For corner-to-corner cuts a tile needs a V to sit in, turning 45 degrees each way. Datum: the pivot, and the table top. The carrier gives a flat seat at 21 mm, a pivot post 5.8 mm across and 4.3 mm high with a washer on top, and, on the side away from the tile, an M5 clamp bolt at 49 mm radius and a 2.4 mm pointer pin, 4 mm high, at 35.5 mm. Below the seat the carrier's side runs straight past the pivot, 3.25 mm from its centre on the side away from the tile; only the post's 7.6 mm boss stands out from it. A 1.5 mm thick dial, 17 to 33 mm radius and 49 degrees each way, must lie flush in the top. The smallest tile is 108 mm square and is halved along its diagonal; the blade guard's side is then 63.4 mm from the tile's held corner, and the guide must pass it. The tile pushes with up to 50 N. Wet; 20,000 a year.

The post leaves room for a 4 mm plate under its washer, with 0.3 mm of play for turning. From this plate a 2.8 mm wall hangs down along the V to 1 mm above the table, so thin tiles bear on it too. At 45 degrees its tips clear the carrier's side by 0.1 mm. It's one ABS moulding.

The arms are 94 mm long, but their inner corners are cut back to reach 62.6 mm past the V's corner, which clears the guard by 0.8 mm. The plate widens from 15 mm at the tip to 37 mm near the root. There 50 N at the tip gives 50 × 75/(4 × 37²/6) = 4 MPa, very little for ABS. The wall is bent harder, since a thin tile presses near its foot, up to 20 mm below the plate. Spread over 40 mm of the wall's root, 50 N there gives 50 × 20/(40 × 2.8²/6) = 19 MPa, about half of ABS's yield strength, so it holds.

The clamp bolt runs in a curved slot 5.5 mm wide whose ends stop it at 45 degrees each way. A second slot, 3.2 mm wide, clears the pointer, and a 1.5 mm recess beside it takes the dial.

The part in FreeCAD (millimetres):

```python
"""Angle guide; x and y are measured from the pivot, with the tile toward +x, and the table top is at z = 171."""

from math import cos, degrees, radians, sin, sqrt, tan
import FreeCAD as App
import Part
from FreeCAD import Vector

DRAFT, RIB_DRAFT = 1, 0.5
TOP = 171
GUIDE_Z = 192
GUIDE_TOP = 196
ARM_Z = TOP + 1
POST_D = 5.8
VEE_AT, ARM_L, ARM_TIP, ARM_ROOT = 9, 94, 15, (-4, 40)
ARM_CLIP = 5.5  # the tips' inner corners are cut back to pass the guard when a 108 mm tile is halved
DISC_R, ARC_R, SWING, DIAL_R, DIAL_T, POINTER_R = 60, 49, 45, (17, 33), 1.5, 35.5
EAR_FILLET, TIP_FILLET = 10, 3
Z_AXIS = Vector(0, 0, 1)


def polar(r, angle):
    return r * cos(radians(angle)), r * sin(radians(angle))


def section(angle, points):
    """An upright face through the guide's axis: x runs outwards at the angle, y up from the guide's top."""
    corners = [Vector(*polar(x, angle), GUIDE_TOP + y) for x, y in points]
    return Part.Face(Part.makePolygon(corners + corners[:1]))


def arc_slot(r, half_angle, width):
    """A cutter for a round-ended slot about 180 degrees, which narrows downwards from the guide's top."""
    start, end = 180 - half_angle, 180 + half_angle
    depth = GUIDE_TOP - GUIDE_Z + 1
    wide = width / 2
    narrow = wide - depth * tan(radians(DRAFT))
    slot = section(start, [(r - wide, 0), (r + wide, 0), (r + narrow, -depth), (r - narrow, -depth)])
    slot = slot.revolve(Vector(0, 0, 0), Z_AXIS, 2 * half_angle)
    start_cap = section(start, [(r, 0), (r - wide, 0), (r - narrow, -depth), (r, -depth)])
    start_cap = start_cap.revolve(Vector(*polar(r, start), 0), Z_AXIS, 180)
    end_cap = section(end, [(r, 0), (r + wide, 0), (r + narrow, -depth), (r, -depth)])
    end_cap = end_cap.revolve(Vector(*polar(r, end), 0), Z_AXIS, 180)
    return slot.fuse(start_cap).fuse(end_cap)


def sector(r0, r1, half_angle, depth):
    """A cutter for a sector of a ring about 180 degrees, down from the guide's top."""
    profile = section(180 - half_angle, [(r0, 0), (r1, 0), (r1, -depth), (r0, -depth)])
    return profile.revolve(Vector(0, 0, 0), Z_AXIS, 2 * half_angle)


def arm(along, back, way):
    return VEE_AT + (along - back) * cos(radians(45)), way * (along + back) * sin(radians(45))


def normals(points):
    """The outward normals of a counterclockwise polygon's sides."""
    return [Vector(b.y - a.y, a.x - b.x, 0).normalize() for a, b in zip(points, points[1:] + points[:1])]


def inset(corner, n0, n1, distance):
    """The corner moved inwards to lie at the distance from both of its sides."""
    return corner - (n0 + n1) * (distance / (1 + n0.dot(n1)))


def flip(v):
    return Vector(v.x, -v.y, v.z)


def cap(sides, z):
    """The flat face that closes the sides at the height z."""
    edges = [
        e
        for side in sides
        for e in side.Edges
        if not e.Degenerated and all(abs(v.Z - z) < 1e-6 for v in e.Vertexes)
    ]
    return Part.Face(Part.Wire(Part.sortEdges(edges)[0]))


ear = polar(DISC_R, 112)
outline = [
    (ear[0], -ear[1]),
    (ARM_ROOT[0], -ARM_ROOT[1]),
    arm(ARM_L, ARM_TIP, -1),
    arm(ARM_L, ARM_CLIP, -1),
    arm(ARM_L - ARM_CLIP, 0, -1),
    (VEE_AT, 0),
    arm(ARM_L - ARM_CLIP, 0, 1),
    arm(ARM_L, ARM_CLIP, 1),
    arm(ARM_L, ARM_TIP, 1),
    ARM_ROOT,
    ear,
]
outline = [Vector(x, y, GUIDE_Z) for x, y in outline]
out = normals(outline)

# The ear's fillet touches the disc and the line from the arm's root
n = out[9]
off = n.dot(outline[9]) - EAR_FILLET
ear_centre = n * off + Vector(-n.y, n.x, 0) * sqrt((DISC_R - EAR_FILLET) ** 2 - off**2)
ear_out = ear_centre / (DISC_R - EAR_FILLET)
ear_centre.z = GUIDE_Z

# Each corner has a centre, a radius, and the outward normals before and after it
rounds = [(flip(ear_centre), EAR_FILLET, flip(ear_out), out[0])]
for i in range(1, 10):
    n0, n1 = out[i - 1], out[i]
    r = TIP_FILLET if i in (2, 8) else 0
    rounds.append((inset(outline[i], n0, n1, r), r, n0, n1))
rounds.append((ear_centre, EAR_FILLET, out[9], ear_out))
rounds.append((Vector(0, 0, GUIDE_Z), DISC_R, ear_out, flip(ear_out)))

# The top narrows upwards; its inward corners open into small cones
lean = (GUIDE_TOP - GUIDE_Z) * tan(radians(DRAFT))
rise = Vector(0, 0, GUIDE_TOP - GUIDE_Z)
sides, ends = [], []
for centre, r, n0, n1 in rounds:
    turn = n0.cross(n1)
    foot0, foot1 = centre + n0 * r, centre + n1 * r
    if r == 0 and turn.z > 0:
        head0 = head1 = inset(centre, n0, n1, lean) + rise
    else:
        head0, head1 = centre + n0 * (r - lean) + rise, centre + n1 * (r - lean) + rise
        sides.append(Part.makeLine(foot0, head0).revolve(centre, turn, degrees(n0.getAngle(n1))))
    ends.append((foot0, head0, foot1, head1))

for (_, _, foot0, head0), (foot1, head1, _, _) in zip(ends, ends[1:] + ends[:1]):
    if (foot1 - foot0).Length > 1e-6:
        sides.append(Part.Face(Part.makePolygon([foot0, foot1, head1, head0, foot0])))

top = Part.makeSolid(Part.Shell(sides + [cap(sides, GUIDE_Z), cap(sides, GUIDE_TOP)]))

wall = [(ARM_L - ARM_CLIP, 0), (ARM_L, ARM_CLIP), (ARM_L, 9.5), (ARM_L - 2.8, 9.5), (ARM_L - 2.8, ARM_CLIP + 1.2), (ARM_L - ARM_CLIP - 1.2, 2.8)]
corners = [(VEE_AT, 0), *[arm(*p, 1) for p in wall], arm(-2.8, 2.8, 1), *[arm(*p, -1) for p in reversed(wall)]]

# The rib narrows downwards, with sharp corners all the way
rib_top = [Vector(x, y, GUIDE_Z) for x, y in corners]
rib_out = normals(rib_top)
rib_lean = (GUIDE_Z - ARM_Z) * tan(radians(RIB_DRAFT))
rib_foot = [
    inset(p, rib_out[i - 1], rib_out[i], rib_lean) + Vector(0, 0, ARM_Z - GUIDE_Z)
    for i, p in enumerate(rib_top)
]
rib = Part.makeLoft([Part.makePolygon(p + p[:1]) for p in (rib_top, rib_foot)], True, True)

guide = top.fuse(rib)
guide = guide.cut(Part.makeCylinder((POST_D + 0.3) / 2, GUIDE_TOP - GUIDE_Z + 2, Vector(0, 0, GUIDE_Z - 1)))
guide = guide.cut(arc_slot(ARC_R, SWING - 0.3, 5.5))
guide = guide.cut(arc_slot(POINTER_R, SWING + 2, 3.2))
guide = guide.cut(sector(DIAL_R[0] - 0.1, DIAL_R[1] + 1.5, SWING + 4.3, DIAL_T))

result = guide
Part.show(result)
```
